Over each rubber track of a field robot lies a plastic guard, and this part is the backbone that holds it up from inside. Along the guard's centre line, from a datum at its middle screws, the guard has pairs of 6.6 mm holes 54 mm apart at -340, 0 and +355 mm, in the floors of two grooves whose outer edges are 84 mm apart; two steel brackets, each 20 mm thick, support the part from below at -60 and +130 mm, reaching from 36 mm on one side of the centre line to 20 mm on the other. A person leaning on either end puts 300 N on the outermost screws, mud and water get everywhere, and 120 are needed a year.

Both ends overhang their brackets, and the front one is worse: 270 mm from the bracket's edge to the last screws. 300 N there makes 81 Nm.

A flat strip of S235, 84 mm wide and 6 mm thick, has a section modulus of 504 mm³, so it sees 160 MPa against a yield of 235 MPa. At 4 mm it would see 360 MPa and stay bent. The overhang itself bends by about 6 mm, which a plastic guard can follow.

The width backs both grooves, so the guard is clamped on steel at every screw. The guard's end holes are too tight for that: ABS grows by about 0.075 mm per metre and degree more than steel, which makes 1 mm over 355 mm when the sun warms it by 40 degrees, and a 6.6 mm hole leaves an M6 screw only 0.3 mm. The guard's designer is therefore asked to open its four end holes to 9 mm, which leaves 1.5 mm each way; 18 mm washers under the screw heads cover them. The middle pair stays at 6.6 mm and keeps the guard in place, and the strip's threads suit both sizes. The strip runs 12 mm past the end screws, 719 mm in all, with corners rounded to 10 mm.

Six M6 threads are tapped straight into the plate. Its 6 mm gives one diameter of thread, and no loose nut has to be reached above the track. It is laser-cut, welded to the brackets and powder-coated with them.

CAD program (CadQuery, mm):

```python
"""Guard spine. y runs rearward along the guard from its middle screws; z = 0 is the guard's outer face, and the strip lies 8 mm below it, under the 4 mm deep grooves and the 4 mm wall."""

import cadquery as cq

SKIN = 4
GUARD_GROOVE_X = 27
GUARD_GROOVE_D = 4
GUARD_SCREWS = [(x, u) for x in (-GUARD_GROOVE_X, GUARD_GROOVE_X) for u in (-340, 0, 355)]
SPINE_T = 6
SPINE_W = 84

SPINE_TOP = -SKIN - GUARD_GROOVE_D

runs = [u for _, u in GUARD_SCREWS]
y0, y1 = min(runs) - 12, max(runs) + 12

spine = (
    cq.Workplane("XY", origin=(0, 0, SPINE_TOP))
    .center(0, (y0 + y1) / 2)
    .rect(SPINE_W, y1 - y0)
    .extrude(-SPINE_T)
    .edges("|Z")
    .fillet(10)
    .cut(
        cq.Workplane("XY", origin=(0, 0, SPINE_TOP))
        .pushPoints(GUARD_SCREWS)
        .circle(6 / 2)
        .extrude(-SPINE_T)
    )
)

result = spine
```
